- Carries a glass code disc on an encoder's spindle. The disc must run flat, close over a fixed detector board.
- Datum: the encoder's mounting face, positive towards the disc.
- Spindle: 5.97 mm across from 6 upward, ending at 12. Below it, a bearing's inner ring ends at 6; the ring is 8 mm inside and 11.5 mm outside.
- Disc: 39 mm outside, 12 mm bore, 1.1 mm thick, underside at 9.4. It is shifted by up to 0.15 mm each way to centre its tracks on the turning spindle, then glued.
- Fixed parts: an opening of 16 mm up to 7, then a flat deck. The detector board starts 13 mm from the axis and its top lies at 8.
- 3000 rpm, clean and dry. 30,000 a year.

The disc can only run flat if its seat is parallel to the hub's lower end, which stands on the bearing's inner ring. The bore can't square the hub: 0.03 mm of play over some 5 mm of length would let the rim of the 39 mm disc run out by over 0.2 mm. So the lower end, the bore and the seat are all turned in one chucking, from 6061 bar. The lower end points out of the chuck, the seat is cut from behind the flange, and the hub is parted off at its top.

The hub stands on the bearing's inner ring with a 10.5 mm nose. That is inside the ring's 11.5 mm edge and clear of the 16 mm opening. This contact sets the disc's height without a shim.

Above the deck the hub widens to a 20 mm flange, 1.6 mm thick, with its seat at 9.4. The flange clears the deck by 0.8 mm and the detector board by 3 mm, and gives the glue a ring 4 mm wide under the glass.

The pilot inside the disc is 11.7 mm, not 12, which leaves the 0.15 mm a side for centring. It ends at 11.5, 1 mm above the glass. The 6 mm bore has 0.03 mm of play on the spindle for the bond.

The part in build123d (millimetres):

```python
"""Disc hub."""

from build123d import *

BASE_SHOULDER = 6
DISC_BORE = 12
DISC_Z = 9.4
DISC_FLOAT = 0.15  # a side, for centring the tracks on the running spindle
HUB_D, HUB_BORE, HUB_FLANGE_T, HUB_TOP, ABUTMENT_D = 20, 6, 1.6, 11.5, 10.5


def half_section(points):
    """A closed outline of (radius, z), to be revolved."""
    with BuildSketch(Plane.XZ) as section:
        Polygon(*points, align=None)
    return section.sketch


HUB_NOSE_R = DISC_BORE / 2 - DISC_FLOAT
HUB_PROFILE = [
    (HUB_NOSE_R - 0.3, HUB_TOP), (HUB_NOSE_R, HUB_TOP - 0.3), (HUB_NOSE_R, DISC_Z), (HUB_D / 2, DISC_Z),
    (HUB_D / 2, DISC_Z - HUB_FLANGE_T), (ABUTMENT_D / 2, DISC_Z - HUB_FLANGE_T), (ABUTMENT_D / 2, BASE_SHOULDER)]

with BuildPart() as hub:
    revolve(half_section([(HUB_BORE / 2, HUB_TOP), *HUB_PROFILE, (HUB_BORE / 2 + 0.4, BASE_SHOULDER), (HUB_BORE / 2, BASE_SHOULDER + 0.4)]), Axis.Z)

result = hub.part
```
